A 260 g racing robot needs tyres that grip smooth white track panels; it has two, which makes 400 a year. Each sits on an aluminium seat 22.5 mm in diameter and 20.5 mm long, between flanges 26.5 mm across. The axle should run 16 to 17 mm above the floor. A tyre carries about 1 N, passes on 15 N·mm before it slips on the floor, and turns at up to 2,500 rpm without coming loose on its seat. Pupils change it by hand, without glue. The workshop can afford one simple mould.

Grip on a smooth panel calls for a soft, plain tread, so I use silicone, pressed in a two-part mould. The mould parts at the tread's edge, where the rounding begins. Flash there stands out from the full diameter and would run on the floor, so it is trimmed flush.

The bore is 21 mm, and the seat stretches it by 7 %. That squeeze replaces glue. At 2,500 rpm the rubber moves at 3.6 m/s, which adds a hoop stress of 1,150 × 3.6² = 0.015 MPa. With a modulus near 2 MPa that is under 1 % of strain, so the tyre stays tight.

Moulded 32 mm across, it grows to about 33 mm when fitted, since rubber keeps its volume: √(32² − 21² + 22.5²) = 33. That puts the axle at 16.5 mm.

The width of 20 mm leaves 0.5 mm between the flanges. The tread's edges are rounded to 0.5 mm. To go over a flange the bore stretches by 26 %, which silicone takes easily.

The part in CadQuery (millimetres):

```python
"""Tyre."""

import cadquery as cq

TYRE_D, TYRE_W = 32, 20
TYRE_BORE = 21  # the hub stretches it 7 %, so that it still grips at full speed; drawn as moulded, 1 smaller outside than fitted
TYRE_EDGE = 0.5

result = (
    cq.Workplane("XY")
    .circle(TYRE_D / 2)
    .extrude(TYRE_W)
    .edges("%CIRCLE")
    .fillet(TYRE_EDGE)
    .cut(cq.Workplane("XY").circle(TYRE_BORE / 2).extrude(TYRE_W))
)
```
